This part lets an undriven, steered wheel of a 150 kg patrol robot turn on a fixed axle. From the wheel's mounting face, the outer of two 20 × 42 × 12 mm sealed ball bearings ends 6 mm outboard, a 28 mm sleeve separates their inner rings, and the steering upright stands 57 mm inboard; the bought wheel has a 56.2 mm centre hole in a 4 mm disc, a flat seat 136 mm across and four M10 studs on a 100 mm circle, and its tyre, of 160 mm radius, runs 9 mm inboard of that face. Potholes give 1,100 N upward and bends 300 N sideways at the ground, in rain and salt, and 300 are built a year.

Both bearings must sit in line and the wheel must run true, so every seat belongs to one turned piece. C45 holds the threads and the press fits.

The bearing centres are 40 mm apart, and the tyre's middle lies between them. The outer bearing gets 1,100 × 31 / 40 = 850 N from a pothole, and 300 × 160 / 40 = 1,200 N from a bend. Together that is well under the roughly 5 kN static rating of this bearing size.

The barrel is 54 mm across, which leaves 6 mm of wall round the inner bearing; the outer one sits in the flange and the nose, with at least 7 mm round it. The bore narrows to 37 mm between them, as a shoulder for both outer rings. The seats are 0.02 mm under size for a press fit.

A 56 mm nose centres the wheel. The flange is 124 mm across, inside the wheel's flat seat, and 10 mm thick, which gives the M10 studs a full diameter of thread. Zinc protects the outside; seats and threads are masked.

The part in CadQuery (millimetres):

```python
"""Front hub."""

import cadquery as cq

SEAT_PRESS = 0.02
HUB_FLANGE_D = 124
HUB_FLANGE_T = 10
HUB_PILOT_D = 56
STUD_CIRCLE = 100
FRONT_HUB_L, FRONT_BARREL_D = 46, 54

HUB_NOSE = 6
HUB_SEAT = (42 - SEAT_PRESS) / 2  # bearing 6004

barrel = (
    cq.Workplane("XY", origin=(0, 0, -FRONT_HUB_L))
    .circle(FRONT_BARREL_D / 2)
    .extrude(FRONT_HUB_L - HUB_FLANGE_T)
    .faces("<Z")
    .edges()
    .chamfer(1)
)
flange = (
    cq.Workplane("XY")
    .circle(HUB_FLANGE_D / 2)
    .extrude(-HUB_FLANGE_T)
    .edges("%CIRCLE")
    .chamfer(1)
)
pilot = (
    cq.Workplane("XY")
    .circle(HUB_PILOT_D / 2)
    .extrude(HUB_NOSE)
    .faces(">Z")
    .edges()
    .chamfer(1)
)
studs = (
    cq.Workplane("XY")
    .polarArray(STUD_CIRCLE / 2, 45, 360, 4)
    .circle(10 / 2)
    .extrude(-HUB_FLANGE_T)
)

hub = barrel.union(flange).union(pilot).cut(studs)

# through bore with a bearing seat at each end
hub = hub.faces(">Z").workplane().cboreHole(2 * 18.5, 2 * HUB_SEAT, 12)
hub = hub.faces("<Z").workplane().hole(2 * HUB_SEAT, 12)
hub = hub.faces("<Z or >Z").edges(cq.selectors.RadiusNthSelector(0)).chamfer(0.5)

result = hub
```
